Please design the piece that keeps a crossed roller bearing in its aluminium housing. The bearing is 70 × 100 × 13 mm and carries a robot's forearm, with a tilting moment of up to 250 N m.

Take the outer ring's exposed face as zero and the bearing's axis as centre. The ring reaches inward to 90 mm diameter. Round it the housing has a flat floor, out to 128 mm diameter and 0.2 mm below zero, with about 20 mm of metal behind it.

An 86 mm hub turns inside the ring's opening. A gear of 123 mm diameter turns 4.7 mm above zero. At assembly, a 22 mm bearing has to slide past, centred 72.75 mm from the axis. The pinion on its shaft, 28.5 mm in diameter, then turns 4.5 mm above zero.

It runs in grease. 2,000 a year.

The space is a flat slot 4.7 mm high, and 4.5 mm under the pinion, which reaches 2.5 mm in over the rim. So this is a flat ring of 4 mm S235, which leaves 0.7 mm to the gear and 0.5 mm to the pinion. Screw heads can't stand up there. Eight M4 are countersunk flush, on a 111 mm circle just outside the bearing.

The bore is 90 mm. It covers the whole face of the outer ring and clears the turning hub by 2 mm all round. The passing bearing comes within 61.75 mm of the axis, so the rim stops at a radius of 61 mm.

The bearing stands 0.2 mm proud, so the screws always clamp it first. The ring then dishes, at most until its rim lands on the floor, a tilt of 0.2 / 11. At the inner edge that makes 210,000 × 2 × 0.2 / (11 × 45) = 170 MPa, below S235's yield of 235.

A laser cuts the ring; the holes are drilled and countersunk.

The part in build123d (millimetres):

```python
"""Bearing retainer. The pinion shaft's bearing passes its rim on the way in."""

import math
from types import SimpleNamespace as Sizes
from build123d import *

def polar(radius, angle, centre=(0, 0)):
    return (centre[0] + radius * math.cos(math.radians(angle)), centre[1] + radius * math.sin(math.radians(angle)))


def ring(radius, count, start=0, centre=(0, 0)):
    return [polar(radius, start + 360 * k / count, centre) for k in range(count)]


def heading(a, b):
    return math.degrees(math.atan2(b[1] - a[1], b[0] - a[0]))


def disc(d, centre=(0, 0)):
    return [(*centre, d / 2)]


CLEAR = {3: 3.4, 4: 4.5, 5: 5.5, 6: 6.6, 8: 9, 10: 11, 12: 13.5, 16: 18}
REAM = (0.2, 0.7)  # the drill before a reamer is this much thinner and deeper
RETAINER_SCREWS = ring(55.5, 8, 15)


def top(z): return Plane((0, 0, z), (1, 0, 0), (0, 0, 1))


def spot(plane, point, height=0):
    """A point of a plane by the piece's own two coordinates, whichever way the plane faces."""
    return plane.from_local_coords((point[0], point[1] * math.copysign(1, sum(plane.y_dir)), height))


def on(plane, point=(0, 0), turn=0):
    """The place on a plane at that point, z along its normal, x turned from the first coordinate toward the second."""
    return Plane(spot(plane, point), spot(plane, polar(1, turn, point)) - spot(plane, point), plane.z_dir).location


def belt(circles):
    """For each circle of an outline: where the belt runs on, its middle, and where it runs off."""
    pairs = zip(circles, circles[1:] + circles[:1])
    normals = [heading(a, b) - math.degrees(math.acos((a[2] - b[2]) / math.dist(a[:2], b[:2]))) for a, b in pairs]
    arcs = []
    for k, (u, v, r) in enumerate(circles):
        sweep = (normals[k] - normals[k - 1]) % 360 - 360 * (r < 0)
        arcs.append([polar(r, normals[k - 1] + sweep * f, (u, v)) for f in (0, 0.5, 1)])
    return arcs


def sketch(plane, circles, grow=0):
    circles = grown(circles, grow)
    if len(circles) == 1:
        return Face(Wire.make_circle(circles[0][2], Plane(on(plane, circles[0][:2], 7))))
    arcs, edges = [[spot(plane, p) for p in arc] for arc in belt(circles)], []
    for arc, following in zip(arcs, arcs[1:] + arcs[:1]):
        if (arc[0] - arc[2]).length > 1e-6:
            edges.append(Edge.make_three_point_arc(*arc))
        edges.append(Edge.make_line(arc[2], following[0]))
    return Face(Wire(edges))


def prism(plane, circles, height, mode=Mode.ADD):
    extrude(sketch(plane, circles), amount=height, dir=plane.z_dir, mode=mode)


def spun(profile, places=(Location(),), mode=Mode.ADD):
    """Bodies of revolution from (diameter, z) corners."""
    body = Solid.revolve(Face(Wire.make_polygon([(d / 2, 0, z) for d, z in profile])), 360, Axis.Z)
    add([place * body for place in places], mode=mode)


MACHINED = []  # the machined features of the piece in hand, which its programs are written from


def noted(kind, plane=None, **sizes):
    MACHINED.append(Sizes(kind=kind, plane=plane, **sizes))


def drill(plane, points, d, depth, ream=False):
    core, drilled = (round(d - REAM[0], 1), depth + REAM[1]) if ream else (d, depth)
    spun([(0, -drilled - 0.18 * core), (core, -drilled), *[(core, -depth), (d, -depth)] * ream, (d, 0), (0, 0)], [on(plane, p) for p in points], Mode.SUBTRACT)
    noted("ream" if ream else "drill", plane, points=points, d=d, depth=depth)


def countersink(plane, points, d):
    spun([(0, -d / 2), (d, 0), (0, 0)], [on(plane, p) for p in points], Mode.SUBTRACT)
    noted("countersink", plane, points=points, d=d)


def blank(circles, thickness, *windows):
    """A flat piece cut from sheet, with its windows and holes."""
    prism(top(0), circles, thickness)
    if windows:
        extrude([sketch(top(0), w) for w in windows], amount=thickness, dir=(0, 0, 1), mode=Mode.SUBTRACT)
    noted("blank", circles=circles, thickness=thickness, windows=windows)


def grown(circles, by):
    return [(u, v, r + by) for u, v, r in circles]


with BuildPart() as retainer:
    blank(disc(122), 4, disc(90))
    drill(top(4), RETAINER_SCREWS, CLEAR[4], 5)
    countersink(top(4), RETAINER_SCREWS, 9)

result = retainer.part
```
